Please design the cover for the top of a crane's elbow pivot. It keeps dust out of the upper bearing and leads a 10 mm mains cable out along the pivot's axis.

Datum: the top face of the elbow housing, z = 0 and up. The housing is 168 mm across there, with a 139.97 mm bore, a press fit for the 140 mm bearing, and four M5 threads, 12 deep, on a 154 mm circle at 45°. Inside, a 98 mm lock nut ends at z = -4 and the hollow spindle ends at z = 0. The cable comes up the spindle and twists as the arm swings, so it needs free room above it. The twist, up to 145° each way, spreads over some 2 m of cable that lie loose below the gland.

A 90° cable gland with a 20 mm thread, 8 long, stands 34 mm above your part. A taut hoist rope passes at z = 88 and must not touch the gland. There is no load beyond the cable's pull. Indoor workshop, dusty. 150 a year.

The cap carries nothing, so it is turned from 6061 bar and painted black. The spigot and the gland's thread are masked, as a coat of 0.06 mm would fill the spigot's play of 0.035 mm a side. At 150 a year a casting would not repay its pattern.

A 139.9 mm spigot, 4 mm deep, centres it in the 139.97 mm bore. A 6 mm flange, 168 mm across like the housing, takes the four M5 screws through 5.5 mm holes.

Inside, a room 126 mm across clears the 98 mm nut and rises 17 mm above the spindle's end, which leaves the cable free up to the gland. The 2 m of loose cable below take the twist; 17 mm alone could not. The crown above it is 9 mm thick, so the gland's 8 mm thread is fully held.

The whole cap stands 26 mm high. With the gland's 34 mm that makes 60 mm, which leaves 28 mm under the rope. The crown's edge has a 5 mm radius.

The part in CadQuery (millimetres):

```python
"""Elbow cap."""

import cadquery as cq

UPPER_OD = 140  # the upper bearing's od
CAP_D = 168
CAP_H = 26
CAP_FLANGE = 6
CAP_TOP = 9
CAP_SCREWS = 4
GLAND_D = 20

spigot, crown, room = UPPER_OD - 0.1, UPPER_OD - 4, UPPER_OD - 14

cap = (
    cq.Workplane("XZ")
    .moveTo(room / 2, -4)
    .lineTo(spigot / 2 - 0.5, -4)
    .lineTo(spigot / 2, -3.5)
    .lineTo(spigot / 2, 0)
    .lineTo(CAP_D / 2, 0)
    .lineTo(CAP_D / 2, CAP_FLANGE - 1)
    .lineTo(CAP_D / 2 - 1, CAP_FLANGE)
    .lineTo(crown / 2, CAP_FLANGE)
    .lineTo(crown / 2, CAP_H - 5)
    .tangentArcPoint((crown / 2 - 5, CAP_H), relative=False)
    .lineTo(GLAND_D / 2, CAP_H)
    .lineTo(GLAND_D / 2, CAP_H - CAP_TOP)
    .lineTo(room / 2 - 2, CAP_H - CAP_TOP)
    .tangentArcPoint((room / 2, CAP_H - CAP_TOP - 2), relative=False)
    .close()
    .revolve(360, (0, 0, 0), (0, 1, 0))
)

screws = (
    cq.Workplane("XY", origin=(0, 0, -1))
    .polarArray((UPPER_OD + CAP_D) / 4, 45, 360, CAP_SCREWS)
    .circle(5.5 / 2)
    .extrude(CAP_FLANGE + 2)
)

result = cap.cut(screws)
```
